Six pins lock an autoclave's lid; each slides in one of these guides on a carrier plate. Radii are from the chamber axis, heights from the plate's top.

- Stainless pin, 11.9 mm across, axis 11 mm high, stroke 17.3 mm along the radius. Locked, it reaches from r = 155 to 200.
- A 6 mm follower hangs from the pin through the plate and travels between r = 183 and 200.3. It must pass freely; the plate takes its side force.
- Under steam the locked pin lifts the guide's inner end with 1.4 kN.
- The plate is 6 mm thick, and a ring turns 1 mm below it.
- The splash wall round the mouth, at r = 179 to 182, is cut away here, 45 mm wide and up to 34 mm high. The guide should close that gap.
- Room: r = 175 to 218, 39 mm high behind the splash wall.
- Hot, damp, never greased.
- 9,000 a year.

With no grease allowed, I use oil-filled sintered bronze, on which a stainless pin slides without seizing. 9,000 a year pay for a die. The part is pressed along the pin's axis, so bore, follower slit and outline come straight from the die. Only the two screw holes lie across it and are drilled.

The bore is 12.2 mm, 0.3 more than the pin. The guide is 38 mm long; with the pin locked, 25 mm of it is still held, about two diameters. The slit below is 7 mm wide and leaves the follower 0.5 mm on each side.

The inner end is a wall 44 mm wide, 33 high and 5 thick. It fills the gap in the splash wall and puts 16 mm of metal above the bore, just where the pin lifts. If those 5 mm took the whole load, the pressure would be 1,400 / (11.9 × 5) = 24 MPa.

Behind it the body narrows to 20 mm over a 10 mm foot. M6 × 16 screws then reach 6 mm down, flush with the plate's underside and clear of the ring.

The part in CadQuery (millimetres):

```python
"""Pin guide. Oil-filled bronze; the follower passes free through its slit.

x = 0 is the inner end, 175 mm from the chamber axis, and x points outward; z = 0 is the plate's top.
PLATE_Z and PIN_Z are heights above the floor.
"""

import cadquery as cq

CLEAR_6 = 6.6
PLATE_Z = 910
PIN_Z = 921
PIN_D = 12
FOLLOWER_D = 6
GUIDE_W = 44
GUIDE_H = 33
GUIDE_L = 38
GUIDE_FOOT = 10
GUIDE_SCREWS = [(18, -16), (18, 16)]
BASE = (False, True, False)

height = PIN_Z - PLATE_Z

flange = (
    cq.Workplane("XY")
    .box(5, GUIDE_W, GUIDE_H, centered=BASE)
    .edges("|X and <Z").fillet(1)
    .edges("|X and >Z").fillet(5)
)

half = [(GUIDE_W / 2, 0), (GUIDE_W / 2, GUIDE_FOOT), (10, GUIDE_FOOT), (10, height + 11)]
body = (
    cq.Workplane("YZ", origin=(5, 0, 0))
    .polyline(half + [(-y, z) for y, z in half[::-1]])
    .close()
    .extrude(GUIDE_L - 5)
    .edges("|X and (not (<Z or >Z))").fillet(0.5)
    .edges("|X and <Z").fillet(1)
    .edges("|X and >Z").fillet(8)
)

pin_hole = cq.Workplane("YZ", origin=(0, 0, height)).circle((PIN_D + 0.2) / 2).extrude(GUIDE_L)
slit = cq.Workplane("XY").box(GUIDE_L, FOLLOWER_D + 2 * 0.5, height, centered=BASE)
screw_holes = cq.Workplane("XY").pushPoints(GUIDE_SCREWS).circle(CLEAR_6 / 2).extrude(GUIDE_FOOT)

guide = flange.union(body).cut(pin_hole).cut(slit).cut(screw_holes)

result = guide
```
